- Locks a 1.15 kg cabinet heater to the lower lip of a 35 mm rail. It snaps in when the heater is pushed on, and a screwdriver releases it.
- Datum: x from mid-width, y down from the heater's top, z forward from the rail's face; the latch lies at negative z (mm).
- Rail lip: 1 thick, its edge near y 89.5. The rail is 7.5 deep.
- Base: back at z 0, flat but for two shoulders, 16 wide at x ±30, y 89.7 to 92.2, that stand 1 behind it and bound the rail recess, and a hollow for the screwdriver, 32 wide and 7 deep, from y 138 to the lower end. Guides at y 102 and 130, each 10 long, stand 22.3 apart and leave 2.25 under their lips.
- Spring: 3.8 outside diameter, 24 long fitted, centred at z -2.15, bearing on a base post at y 121. It gives 14 N, rising to 18 N at 3.2 travel.
- Stops: two fixed legs at x ±5, y 142.1 to 149.9, each 2.4 wide.
- At rest, nothing may show past y 160. Supply wires pass at x 0 and ±10.
- 20,000 a year.

A sliding bolt with moulded ramps suits injection moulding, and PA6-GF30 gives a stiff nose.

The bolt is 76 mm wide and, at its stop, reaches 2.5 mm inside the rail recess. Its rear ramp lets the lip push it back. The full 3.2 mm stroke takes the nose 0.7 mm clear of the recess. On the front a 22° wedge meets the lip before the latch reaches its stop, so the spring presses the lip to the base without rattle. The nose then holds about 1 mm behind the lip's edge.

The plate is 2 mm thick and 22 mm wide between the guides. Gates 12 mm along it let the guides' lips pass, so the latch is offered up and slid home. A grooved keel holds the spring and stiffens the plate.

The 16 × 3 mm eye lies inside the outline, but the latch's end does so only at the stop. On the rail the lip holds the latch about 1.35 mm short of it, so the end shows to about y 161.4. Before it is made, the latch must be shortened by 1.5 mm, to end at y 158.5. Its 3.5 mm end bar sees 18 × 16 / 4 = 72 N·mm, or about 7 MPa; shortened to 2 mm, it sees about 20 MPa, which PA6-GF30 bears easily. Two 11 mm slots meet the legs and stop the latch both ways.

The model, in CadQuery:

```python
"""Rail latch."""

from math import radians, tan
import cadquery as cq

WIDTH = 100
LENGTH = 160
WALL = 2.5
PLAY = 0.2
WALL_DRAFT = 1
SHUT_OFF = 3
RAIL_Y = 72
RECESS = 35.3
RAIL_SLOT = 1.2
FOOT = 5.5
RAIL_LOW = RAIL_Y + RECESS / 2
HOOK_XS = (-30, 0, 30)
HOOK_W = 16
LATCH_W, LATCH_T, LATCH_GAP, STROKE, PRY_EYE, PRY_Y = 22, 2, 0.1, 3.2, (16, 3), 155
NOSE_L, NOSE_LAND, NOSE_TIP, WEDGE, BOLT_Y, BOLT_Z = 2.5, 0.5, 1.5, 22, 93, 4.5
GUIDE_YS = (102, 130)
GUIDE_L = 10
BAYONET = 12
LATCH_RIB_T = 2.6
LATCH_RIB_X = 6.6
LATCH_RIB_Y = 131
KEEL_W = 7.2
GROOVE = 4.1
SPRING_Y = 97
LATCH_Z = -LATCH_GAP - LATCH_T
POLE_PITCH = 10
TERMINAL = (7, 14, 8)
STOP_Y = 146
STOP_L = 8
BARRIER_T = POLE_PITCH - TERMINAL[0] - 2 * PLAY
STOPS = [(side * POLE_PITCH / 2, STOP_Y) for side in (-1, 1)]


def run(height, angle):
    return height * tan(radians(angle))


def pair(x, y):
    return [(-x, y), (x, y)]


def pad(size, start, end, at=((0, 0),), draft=0):
    """Bosses or pockets along z, narrowing by their draft from start to end. size: two sides."""
    sketch = cq.Workplane("XY", origin=(0, 0, start)).pushPoints(at).rect(*size)
    return sketch.extrude(end - start, taper=draft) if draft else sketch.extrude(end - start)


def across(profile, width):
    """A (y, z) profile, extruded to a width about x = 0."""
    return cq.Workplane("YZ").polyline(profile).close().extrude(width / 2, both=True)


def latch_hollows():
    """The spring's groove, and the eye, wide enough for a screwdriver that passes between the supply wires."""
    start, end = SPRING_Y - PLAY, PRY_Y - 4.5
    return (
        pad((GROOVE + 0.3, end - start), -LATCH_GAP, -LATCH_GAP - GROOVE, [(0, (start + end) / 2)], SHUT_OFF)
        .union(pad((GROOVE, WALL), -LATCH_GAP, LATCH_Z - 0.8, [(0, BOLT_Y + 0.5)], SHUT_OFF))  # cores the keel
        .union(pad(PRY_EYE, 0, -FOOT, [(0, PRY_Y)], SHUT_OFF))
    )


nose, keel, heel, wings = RAIL_LOW - NOSE_L, LATCH_GAP - FOOT, BOLT_Y - 1, 2 * HOOK_XS[-1] + HOOK_W
wedge = nose + NOSE_LAND, nose + NOSE_LAND + run(RAIL_SLOT - LATCH_GAP, 90 - WEDGE)

# Keel, ribs and the eye's frame; they slope away behind the bolt
latch = (
    pad((KEEL_W, LENGTH - heel), LATCH_Z, keel, [(0, (LENGTH + heel) / 2)], WALL_DRAFT)
    .union(pad((LATCH_RIB_T, LATCH_RIB_Y - heel), LATCH_Z, keel, pair(LATCH_RIB_X, (LATCH_RIB_Y + heel) / 2), WALL_DRAFT))
    .union(pad((LATCH_W, 2 * (LENGTH - PRY_Y)), LATCH_Z, keel, [(0, PRY_Y)], WALL_DRAFT))
    .cut(across([(nose, -BOLT_Z), (BOLT_Y, -BOLT_Z), (SPRING_Y, keel), (nose, keel)], WIDTH))
)

# Bolt with its ramp
latch = (
    latch
    .union(pad((wings, BOLT_Y - nose), -RAIL_SLOT, LATCH_Z, [(0, (BOLT_Y + nose) / 2)]))
    .union(pad((wings, BOLT_Y - nose), LATCH_Z, -BOLT_Z, [(0, (BOLT_Y + nose) / 2)], WALL_DRAFT))
)

# Plate. Its wedge clamps the rail's lip to the base before the latch reaches its stop.
plate = [(wedge[0], -RAIL_SLOT), (wedge[1], -LATCH_GAP), (LENGTH, -LATCH_GAP), (LENGTH, LATCH_Z), (wedge[1], LATCH_Z)]
gates = pad((2 * WALL + 0.4, GUIDE_L + 1), 0, LATCH_Z, [p for y in GUIDE_YS for p in pair(LATCH_W / 2, y + BAYONET)])
latch = (
    latch
    .union(across(plate, LATCH_W))
    .cut(across([(nose, -NOSE_TIP), (RAIL_LOW, -BOLT_Z), (nose, -BOLT_Z)], WIDTH))
    .cut(latch_hollows())
    .cut(gates.edges("|Z").fillet(0.5))  # gates for the guides
    .cut(pad((BARRIER_T, STOP_L + STROKE - PLAY), 0, LATCH_Z, [(x, y - STROKE / 2) for x, y in STOPS]))
)

result = latch
```
